A frame on two poles holds three 10 kV line conductors on porcelain insulators. This part carries one insulator above the frame.

- Foot: it stands against the flat side of an upright steel bracket leg, 38.1 mm high and 4.8 mm thick. The leg's top edge is the datum.
- Head: the insulator has an M20 x 1.5 socket, 36 mm deep. Its mouth must rest 330 mm above the datum, and a crew must be able to unscrew it.
- Load: the conductor pulls sideways with up to 300 N, 409 mm above the datum.
- Clearance: a live cap of 98 mm diameter stands beside the part, the two axes 185 mm apart. At least 120 mm of air must remain between them.
- Outdoors, -25 to +40 °C.
- 600 a year.

The pin is a cantilever with a thread on top, so it is turned from one S355 bar, welded to the bracket and painted with the thread masked.

- **Diameter, 22.2 mm.** The root sees 300 N x 409 mm / 1,078 mm³ = 114 MPa, about a third of the yield. The bar is also just thicker than the M20 thread, which leaves a shoulder for the insulator to stop on. Towards the live cap, 185 - 49 - 11 = 125 mm of air remains.
- **Length, 398 mm.** The lowest 38 mm lie along the full height of the bracket leg, so a weld can run down both sides. The shoulder then comes 330 mm above the leg.
- **Head.** The last 30 mm carry the thread. A relief 3 mm long and 17.7 mm in diameter at its foot lets the socket screw right down onto the shoulder. A 1.2 mm chamfer starts the thread. Masked from the paint, the thread is bare steel and would rust fast in the socket, until a crew could no longer unscrew the insulator. So it is coated with water-resistant grease, fit for -25 to +40 °C, before the insulator is screwed on, and again whenever one is changed.

The part in build123d (millimetres):

```python
"""Insulator pin, upright. z = 0 is its foot, 38.1 below the top edge of the bracket leg."""

from build123d import *

IN = 25.4
GROUND = 2000  # ground level: so much of each pole is buried
UPPER_TOP = GROUND + 6440
BRACKET_LEG = 1.5 * IN
PIN_D = 7 / 8 * IN
PIN_TOP = GROUND + 6800
PIN_L = PIN_TOP - UPPER_TOP + BRACKET_LEG  # welded down both sides to the upright leg of its bracket
PIN_THREAD, PIN_THREAD_L, PIN_RELIEF_D, PIN_RELIEF_L = 20, 30, 17.7, 3  # M20 x 1.5, unpainted and greased: the insulator screws down onto the pin's shoulder
STANDING = (Align.CENTER, Align.CENTER, Align.MIN)


def disc(d, z0, z1, mode=Mode.ADD):
    with Locations((0, 0, z0)):
        Cylinder(d / 2, z1 - z0, align=STANDING, mode=mode)


shoulder = PIN_L - PIN_THREAD_L
with BuildPart() as p:
    disc(PIN_THREAD, shoulder + PIN_RELIEF_L, PIN_L)
    chamfer(p.edges().sort_by(Axis.Z)[-1], 1.2)
    disc(PIN_RELIEF_D, shoulder, PIN_L - 2)
    disc(PIN_D, 0, shoulder)

result = p.part
```
